Between a robot's deck and a 497 mm aluminium rail 12 mm above it, whose rear face meets the deck's stop, the guide foot slides under 14.7 N and passes up to 15 N from the loader's pinion to the rail, at 15 to 35 °C. The deck asks for a 19 mm sole, a 16.6 mm neck from 1.7 to 4.5 mm up, a side notch 289 mm behind the rail's front face, 4.5 mm wide with 45° flanks, and a module 1, 20° rack with its pitch line 2.5 mm up and 3.9 mm left of centre. The rail is 22 mm wide, drips at 83, 246 and 409 mm, and has six sockets 7 mm wide and 1.5 mm deep, every 93 mm from 16 mm and 2.1 mm right of centre, the fourth round and the others 12.6 mm long, each around an M3 thread; 1,000 feet yearly.

Acetal slides on the deck without grease and makes good small teeth. The rack lies between two runners, where a hob cannot reach, so the foot is injection moulded with the teeth along the pull and two side slides for the grooves.

Coring from above keeps the walls near 2.3 mm. Sixteen cross webs stiffen it, and the floor between them falls at 15° to an open lane, so drips run out.

Six bosses, 6.9 mm wide, hold the foot straight in the sockets. The round one is 6 mm from the notch and fixes it lengthwise; the others have 1.5 mm each way. At the farthest, 279 mm off, 0.3% moulding scatter and 15 K of warming take 1.2 mm. Screws bear 7.5 mm above the deck, well over the rack's roots at 3.75 mm.

The foot ends 1 mm short of the rail's rear, so the rail meets the stop.

CAD program (CadQuery, mm):

```python
"""Guide foot. Origin: on the deck, under the middle of the rail's front face; +X runs to the rear, +Y to the left."""

import cadquery as cq
from math import pi, radians, tan

ROOT_R = 0.4  # rim of the coring's floor
RAIL_L = 497
RAIL_W = 22
SCREWS, SCREW_PITCH, DATUM = 6, 93, 3  # the round boss by the detent notch places the foot lengthwise
SOCKET_W, SOCKET_DEPTH, SOCKET_PLAY = 7, 1.5, 0.1  # all bosses place it sideways and hold it straight
GROWTH = 1.5  # room each way in the other sockets and holes, for the foot's scatter and expansion
SCREW_D = 3
SCREW_HOLE = 3.4
FOOT_L, FOOT_H, FOOT_NOSE, FOOT_R, FOOT_DRAFT = 498, 12, 2, 4, 1
SOLE_W, SOLE_H = 19, 1.2
WAIST_W, WAIST_FROM, WAIST_TO, BAND_Z = 16.6, 1.7, 4.5, 5.2  # between the grooves for the deck's guides
NOTCH_X, NOTCH_W, NOTCH_FLANK, SLIT_W, NOTCH_DEPTH = 289, 4.5, 45, 2, 3.3
CHANNEL_W, CHANNEL_H = 12, 1.5
FOOT_WALL, NOTCH_WALL, CORE_FROM, WEBS_A_SCREW = 2.3, 1.5, 1, 3
FLOOR_Z, FLOOR_FALL, LANE_Z = 5, 15, 7.5  # the coring's floor falls to a lane that is open to the deck
MODULE, PRESSURE_ANGLE, BACKLASH, TEETH, RACK_W = 1, 20, 0.15, 156, 4.2  # rack for the loader's pinion
SCREW_X = [RAIL_L / 2 + (i - (SCREWS - 1) / 2) * SCREW_PITCH for i in range(SCREWS)]
SCREW_Y = -RACK_W / 2  # middle of the lane beside the rack
SLOT_X = [x for x in SCREW_X if x != SCREW_X[DATUM]]
SLOT_STRAIGHT = SCREW_D + 2 * GROWTH - SCREW_HOLE
WEB_X = [SCREW_X[0] + i * SCREW_PITCH / WEBS_A_SCREW for i in range((SCREWS - 1) * WEBS_A_SCREW + 1)]
FOOT_X = FOOT_L / 2 - FOOT_NOSE  # middle of the foot
CORE_L = FOOT_L - FOOT_NOSE - FOOT_WALL - CORE_FROM
CORE_X = CORE_FROM + CORE_L / 2
TOOTH_H = 2.25 * MODULE
ROOT_Z = CHANNEL_H + TOOTH_H


def rounded_rect(length, width, radius):
    return cq.Sketch().rect(length, width).vertices().fillet(radius)


def at_screws(z, width, straight):
    """A circle at the datum screw, and a slot at each of the others."""
    return (
        cq.Workplane("XY", origin=(0, 0, z))
        .pushPoints([(SCREW_X[DATUM], SCREW_Y)])
        .circle(width / 2)
        .pushPoints([(x, SCREW_Y) for x in SLOT_X])
        .slot2D(straight + width, width)
    )


def foot_outside():
    """The foot's outer form: sole, grooved waist and band."""
    levels = [(0, SOLE_W), (SOLE_H, SOLE_W), (WAIST_FROM, WAIST_W), (WAIST_TO, WAIST_W), (BAND_Z, RAIL_W), (FOOT_H, RAIL_W)]
    sections = [
        rounded_rect(FOOT_L - 2 * (FOOT_H - z) * tan(radians(FOOT_DRAFT)), width, FOOT_R).moved(
            cq.Location(cq.Vector(FOOT_X, 0, z))
        )
        for z, width in levels
    ]
    return cq.Workplane("XY").placeSketch(*sections).loft(ruled=True)


def foot_coring():
    # The room that keeps the foot's walls even; every bay between its cross webs drains into the lane
    depth = FOOT_H - FLOOR_Z
    reach = depth / tan(radians(FLOOR_FALL))
    room = (
        cq.Workplane("XY", origin=(CORE_X, 0, FOOT_H))
        .placeSketch(rounded_rect(CORE_L, RAIL_W - 2 * FOOT_WALL, FOOT_R - FOOT_WALL))
        .extrude(-depth, taper=FOOT_DRAFT)
    )
    fall = (
        cq.Workplane("YZ")
        .polyline([(0, FLOOR_Z), (reach, FOOT_H), (-reach, FOOT_H)])
        .close()
        .extrude(RAIL_L)
    )
    webs = (
        cq.Workplane("XY", origin=(0, 0, FLOOR_Z))
        .pushPoints([(x, 0) for x in WEB_X])
        .rect(FOOT_WALL, RAIL_W)
        .extrude(depth, taper=FOOT_DRAFT)
    )
    notch_walls = (  # the wall behind the notches
        cq.Workplane("XY", origin=(0, 0, FLOOR_Z))
        .pushPoints([(NOTCH_X, RAIL_W / 2), (NOTCH_X, -RAIL_W / 2)])
        .placeSketch(rounded_rect(SLIT_W + 2 * NOTCH_WALL, 2 * (NOTCH_DEPTH + NOTCH_WALL), NOTCH_WALL))
        .extrude(depth, taper=FOOT_DRAFT)
    )
    return (
        room.intersect(fall)
        .cut(webs)
        .cut(notch_walls)
        .edges()
        .filter(lambda edge: FLOOR_Z + 0.1 < edge.BoundingBox().zmax < LANE_Z)
        .fillet(ROOT_R)  # round the floor's rim
    )


def foot_bosses():
    # They reach from the screws' washers, high above the pinion, up into the rail's sockets
    width = SOCKET_W - SOCKET_PLAY
    upper = at_screws(FOOT_H, width, SLOT_STRAIGHT).extrude(SOCKET_DEPTH, taper=FOOT_DRAFT)
    lower = at_screws(FOOT_H, width, SLOT_STRAIGHT).extrude(LANE_Z - FOOT_H, taper=-FOOT_DRAFT)
    return upper.union(lower)


def foot_holes():
    return at_screws(LANE_Z, SCREW_HOLE, SLOT_STRAIGHT).extrude(FOOT_H + SOCKET_DEPTH - LANE_Z, taper=-FOOT_DRAFT)


def foot_channel():
    """The room between the runners: the rack along one side, which runs out at the rear, and the open lane along the other."""
    tooth_root = pi * MODULE / 2 - BACKLASH + 2 * 1.25 * MODULE * tan(radians(PRESSURE_ANGLE))
    passage = (
        cq.Workplane("XY", origin=(FOOT_X, 0, 0))
        .rect(FOOT_L + 2 * FOOT_WALL, CHANNEL_W)
        .extrude(CHANNEL_H, taper=FOOT_DRAFT)
    )
    rack_room = (
        cq.Workplane("XY", origin=(CORE_FROM + FOOT_L / 2, 0, 0))
        .rect(FOOT_L, CHANNEL_W)
        .extrude(ROOT_Z, taper=FOOT_DRAFT)
    )
    tooth = cq.Sketch().trapezoid(tooth_root, TOOTH_H, 90 - PRESSURE_ANGLE, angle=180)
    teeth = (
        cq.Workplane("XZ", origin=(FOOT_X, CHANNEL_W / 2, ROOT_Z - TOOTH_H / 2))
        .rarray(pi * MODULE, 1, TEETH, 1)
        .placeSketch(tooth)
        .extrude(CHANNEL_W / 2)
    )
    lane = (
        cq.Workplane("XY", origin=(CORE_X, SCREW_Y, 0))
        .rect(CORE_L, CHANNEL_W - RACK_W)
        .extrude(LANE_Z, taper=FOOT_DRAFT)
    )
    return passage.union(rack_room).cut(teeth).union(lane)


def foot_notches():
    # A slit with a flared mouth, on whose flanks the nose of the deck's detent rests
    flare = (NOTCH_W - SLIT_W) / 2 * tan(radians(NOTCH_FLANK))
    half = [(NOTCH_W / 2, 0), (SLIT_W / 2, flare), (SLIT_W / 2 - (NOTCH_DEPTH - flare) * tan(radians(FOOT_DRAFT)), NOTCH_DEPTH)]
    return (
        cq.Workplane("XY", origin=(NOTCH_X, -RAIL_W / 2, 0))
        .polyline(half + [(-x, y) for x, y in reversed(half)])
        .close()
        .extrude(FOOT_H)
        .mirror("XZ", (0, 0, 0), union=True)
    )


foot = foot_outside().cut(foot_coring()).union(foot_bosses())
for room in (foot_notches(), foot_holes(), foot_channel()):
    foot = foot.cut(room)

result = foot
```
